A rover's floor deck carries 1.1 kg of battery and electronics; this part separates its two bonded 0.5 mm skins (7 GPa). The deck must be five times as stiff in bending as 2 mm aluminium, at under half its mass.

Datum: front axle centre, x rearward, millimetres. The body's half outline at rim height (x,y,radius) is (−46,92,10) (−62,108,20) (−62,200,32) (135,200,20) (163,172,10) (256,172,20) (303,134,20) (303,83,16) (117,83,6), mirrored; its flat floor starts 12.6 inside. Two 63.5 tubes along y at x=0, outward from |y|=146, dip 1.25 into the core.

Inserts of 9.9 diameter: (−25,±40) (±38,±141) (135,±107) (225,±107) (250,±111) (272,±111). Inserts of 5.9: (−32,±165) (88,±30) (218,±140) (−7,±59) (79,±59) (51/123,−105/−171) (57/107,152) (151/201,136) (147/197,−142). Five a year.

Stiffness sets the thickness. Aluminium of 2 mm gives 70,000 x 2³/12 = 47,000 N mm, so the deck needs 233,000. With 12 mm between the skins it has 7,000 x 0.5 x 12.5²/2 = 273,000; 11 mm would fall just short. Rigid foam of 75 kg/m³ adds 0.9 kg/m² to about 1.4 for the skins, against 5.4 for the aluminium.

The edge lies 13.5 mm inside the body's outline, 0.9 mm clear of the rounded floor edge. Under each tube a notch 34 mm wide runs in to |y| = 143, 3 mm past the tube's end. The tube is only about 18 mm wide where it enters the core.

Holes of 10 and 6 mm leave 0.05 mm a side for adhesive round the inserts. The sheet is cut by laser, and the small holes are drilled in a jig so that they stay true through the thickness.

CAD program (FreeCAD, mm):

```python
"""Lower core."""

import math

import FreeCAD as App
import Part
from FreeCAD import Vector


def both_sides(points):
    return [(x, side * y) for x, y in points for side in (-1, 1)]


def mirrored(half):
    """A whole outline from the corners of its +y half."""
    return [(x, -y, *rest) for x, y, *rest in half] + half[::-1]


DRIVE_FACE = 212  # from the middle plane
CAN_END = -66
PLAN = [(-46, 92, 10), (-62, 108, 20), (-62, 200, 32), (135, 200, 20), (163, 172, 10), (256, 172, 20), (303, 134, 20), (303, 83, 16), (117, 83, 6)]
DECK_CORE = 12
DECK_INSET = 13.5
CAN_NOTCH = 34
MOUNT_T = 10
MOUNT_POSTS = 38
MOUNT_Y = DRIVE_FACE + CAN_END - MOUNT_T / 2
BRACE = (180, 107)
BRACE_POSTS = 45
TAIL_Y = 111
TAIL_POSTS = (250, 272)
NOSE_POST = (-25, 40)
DECK_SCREWS = both_sides([NOSE_POST, (-MOUNT_POSTS, MOUNT_Y), (MOUNT_POSTS, MOUNT_Y), (BRACE[0] - BRACE_POSTS, BRACE[1]), (BRACE[0] + BRACE_POSTS, BRACE[1]),
                          *[(x, TAIL_Y) for x in TAIL_POSTS]])
HULL_SCREWS = both_sides([(-32, 165), (88, 30), (218, 140)])
COMPUTER_X = 36
COMPUTER_HOLES = both_sides([(-43, 59), (43, 59)])
POWER_BOARD_AT = (87, -138)
POWER_BOARD_HOLES = both_sides([(-36, 33), (36, 33)])
IMU_AT, ROUTER_AT, RECEIVER_AT, UNIT_HOLES = (82, 152), (176, 136), (172, -142), [(-25, 0), (25, 0)]
TAPPED_INSERTS = HULL_SCREWS + [(at[0] + x, at[1] + y) for at, holes in (
    ((COMPUTER_X, 0), COMPUTER_HOLES), (POWER_BOARD_AT, POWER_BOARD_HOLES), (IMU_AT, UNIT_HOLES), (ROUTER_AT, UNIT_HOLES), (RECEIVER_AT, UNIT_HOLES)) for x, y in holes]
INSERT_D = 10
TAPPED_INSERT_D = 6


def outline(corners):
    """A face through (x, y) corners; a third number rounds that corner."""
    points = [Vector(x, y, 0) for x, y, radius in corners]
    arcs = []
    for i, (x, y, radius) in enumerate(corners):
        corner = points[i]
        back = (points[i - 1] - corner).normalize()
        ahead = (points[(i + 1) % len(points)] - corner).normalize()
        half_angle = back.getAngle(ahead) / 2
        reach = radius / math.tan(half_angle)
        middle = (back + ahead).normalize() * (radius / math.sin(half_angle) - radius)
        arcs.append((corner + back * reach, corner + middle, corner + ahead * reach))
    edges = []
    for i, (start, middle, end) in enumerate(arcs):
        edges.append(Part.Arc(start, middle, end).toShape())
        edges.append(Part.LineSegment(end, arcs[(i + 1) % len(arcs)][0]).toShape())
    return Part.Face(Part.Wire(edges))


def can_notch(x, y):
    dx, dy = CAN_NOTCH / 2, (6 - 2 * CAN_END) / 2
    return outline([(x - dx, y - dy, 3), (x + dx, y - dy, 3), (x + dx, y + dy, 3), (x - dx, y + dy, 3)])


thickness = DECK_CORE
up = Vector(0, 0, thickness)

layer = outline(mirrored(PLAN)).makeOffset2D(-DECK_INSET).extrude(up)

cutters = [can_notch(x, y).extrude(up) for x, y in both_sides([(0, DRIVE_FACE)])]
cutters += [Part.makeCylinder(INSERT_D / 2, thickness, Vector(x, y, 0)) for x, y in DECK_SCREWS]
cutters += [Part.makeCylinder(TAPPED_INSERT_D / 2, thickness, Vector(x, y, 0)) for x, y in TAPPED_INSERTS]

result = layer.cut(cutters).removeSplitter()
Part.show(result)
```
